Required: one support a year for the stepper that turns a router's vertical lead screw. The motor stands on it with its shaft down. Datum: the middle of the motor's face; y rear, z up, in mm.

The motor is a NEMA 23: face 56.4 square, pilot 38.1, M4 holes on a 47.14 square, 0.55 kg, up to 0.5 N m. The screw has its own thrust bearing, so no thrust reaches you.

You fix to a channel-shaped column, open toward the motor. Its inner face is at y −70, it is 64 wide inside, and its sides end at y −53. M3 screws come through from the front at x ±7, z 20. Below, two screws at z −26 hold a switch in the channel, and its terminals reach up to z −21. An 8 mm bundle of leads has to be held clear of the motor, by a clip whose M3 screw stands at x −22, y 35, with the bundle 9.5 mm behind it.

With no thrust to carry, the shelf only holds up the motor and resists its torque. The weight hangs 70 mm from the column: 5.4 N x 70 mm = 0.38 N m. On a sheet 58 mm wide and 3.04 mm thick that is 4 MPa at the bend, so a single folded piece of aluminium needs no ribs. It is laser-cut and bent once.

The 58 mm width covers the motor's face and leaves 3 mm on each side inside the channel. The leg is folded upward, 28 mm high. Folded down, it would run into the switch's screws.

A 38.3 mm hole takes the motor's pilot and sets the shaft over the screw. The shelf ends 30 mm behind the axis, just past the motor. At its left corner a 14 mm wide tab runs on by 20 mm and holds the clip for the leads outside the motor's outline.

The model, in CadQuery:

```python
"""Motor shelf. Carries the Z motor behind the column; origin in the middle of the motor's face."""

import cadquery as cq

SHEET = 3.04
WIDE_BEND_R = 3.8  # inside radius of the bend
M3, M4 = 3, 4
CLEAR = {M3: 3.4, M4: 4.5}
MOTOR_PILOT_D = 38.1
MOTOR_HOLES = 47.14
MOTOR_SEAT_D = MOTOR_PILOT_D + 0.2
SHAFT_Y = 96
COLUMN_T = 3
COLUMN_Y = 23
COLUMN_BACK = COLUMN_Y + COLUMN_T
SHELF_Z, SHELF_W, SHELF_END, SHELF_LEG, SHELF_SCREW_X, SHELF_SCREW_Z = 339, 58, 126, 28, 7, 359
SHELF_TAB_W, SHELF_TAB_END = 14, 146  # for the loom's clip
SHELF_CLIP = ((SHELF_TAB_W - SHELF_W) / 2, 131)  # x from the shelf's middle, y

back, end = COLUMN_BACK - SHAFT_Y, SHELF_END - SHAFT_Y

shelf = (
    cq.Workplane("YZ")
    .polyline([
        (back, SHELF_LEG),
        (back, -SHEET),
        (end, -SHEET),
        (end, 0),
        (back + SHEET, 0),
        (back + SHEET, SHELF_LEG),
    ])
    .close()
    .extrude(SHELF_W / 2, both=True)
    .edges(cq.selectors.NearestToPointSelector((0, back + SHEET, 0)))
    .fillet(WIDE_BEND_R)
    .edges("<Y and <Z")
    .fillet(WIDE_BEND_R + SHEET)
)

tab = (
    cq.Workplane("XY", origin=(SHELF_CLIP[0], end, -SHEET))
    .box(SHELF_TAB_W, SHELF_TAB_END - SHELF_END, SHEET, centered=(True, False, False))
)

top = cq.Workplane("XY")
front = cq.Workplane("XZ", origin=(0, back, 0))

result = (
    shelf.union(tab)
    .copyWorkplane(top)
    .pushPoints([(SHELF_CLIP[0], SHELF_CLIP[1] - SHAFT_Y)])
    .hole(CLEAR[M3], SHEET)
    .copyWorkplane(top)
    .pushPoints([(0, 0)])
    .hole(MOTOR_SEAT_D, SHEET)  # NEMA 23 pilot
    .copyWorkplane(top)
    .rarray(MOTOR_HOLES, MOTOR_HOLES, 2, 2)
    .hole(CLEAR[M4], SHEET)
    .copyWorkplane(front)
    .pushPoints([(side * SHELF_SCREW_X, SHELF_SCREW_Z - SHELF_Z) for side in (-1, 1)])
    .hole(CLEAR[M3], SHEET)
)
```
